- Fixed lower tube of a camera mast on a bomb disposal robot. Heights are from its lower end.
- It stands in a post bored 32.2 mm, from 0 to 60 mm. Two M6 set screws in the post's side press on it at 15 and 45 mm.
- Two arms, each 10 mm thick and bored 32 mm, clamp round it at 76 and 142 mm. They carry a camera and an aerial.
- A clamp bored 32 mm grips it from 170 to 188 mm, where a ledge rests on its end.
- An upper tube of 27 mm outside diameter slides inside. Its guide sleeve will be turned to suit the bore chosen here.
- The camera's cable lies coiled in the bore and passes out at the lower end.
- Someone may grab the camera: 100 N sideways at 510 mm.
- Rain and mud. 50 a year.

Everything round this piece fits 32 mm, so it can be plain drawn tube of that size, sawn to 188 mm and deburred, so that its ends don't chafe the cable. It needs no holes or machining.

That leaves the wall. With 1.5 mm the bore is 29 mm, which leaves 1 mm all round the upper tube for a thin guide sleeve. A 2.5 mm wall would leave nothing. The post's set screws only keep the tube from turning and lifting out, so tighten them lightly: driven hard, they would dent so thin a wall, and the guide sleeve could catch there when the mast is lowered.

The worst bending is at the post's mouth: 100 N × 450 mm = 45 N m. The section modulus is 1,047 mm³, so the stress is 43 MPa, low for 6061-T6. The tube is anodised black against the weather. A drawn bore varies by a tenth or two, and I leave it so, since the sleeve can be given the clearance more easily.

CAD program (build123d, mm):

```python
"""Lower mast."""

import math
from build123d import *

LOWER_MAST = (32, 312, 500, 1.5)


def outline(corners):
    """A face through corners (u, v) or (u, v, radius)."""
    points, ends = [Vector(c[0], c[1]) for c in corners], []
    with BuildSketch(mode=Mode.PRIVATE) as sketch:
        with BuildLine():
            for k, (corner, p) in enumerate(zip(corners, points)):
                if len(corner) == 2:
                    ends.append((p, p))
                    continue
                a, b = (points[k - 1] - p).normalized(), (points[(k + 1) % len(points)] - p).normalized()
                half, radius = math.acos(a.dot(b)) / 2, corner[2]
                ends.append((p + a * (radius / math.tan(half)), p + b * (radius / math.tan(half))))
                ThreePointArc(ends[-1][0], p + (a + b).normalized() * (radius / math.sin(half) - radius), ends[-1][1])
            for (_, a), (b, _) in zip(ends, ends[1:] + ends[:1]):
                if (a - b).length > 1e-6:
                    Line(a, b)
        make_face()
    return sketch.sketch.face()


def turned(profile, places=(Location(),), mode=Mode.ADD):
    """Revolves a profile of (diameter, z) or (diameter, z, corner radius) about Z."""
    solid = Solid.revolve(Plane.XZ * outline([(p[0] / 2, *p[1:]) for p in profile]), 360, Axis.Z)
    add([place * solid for place in places], mode=mode)


def sleeve(bore, d, start, end, edge=0.0):
    """The profile of a rod or tube, its outer edges chamfered."""
    if not edge:
        return [(bore, start), (d, start), (d, end), (bore, end)]
    return [(bore, start), (d - 2 * edge, start), (d, start + edge), (d, end - edge), (d - 2 * edge, end), (bore, end)]


def mast_tube(d, start, end, wall):
    turned(sleeve(d - 2 * wall, d, 0, end - start))


with BuildPart() as tube:
    mast_tube(*LOWER_MAST)

result = tube.part
```
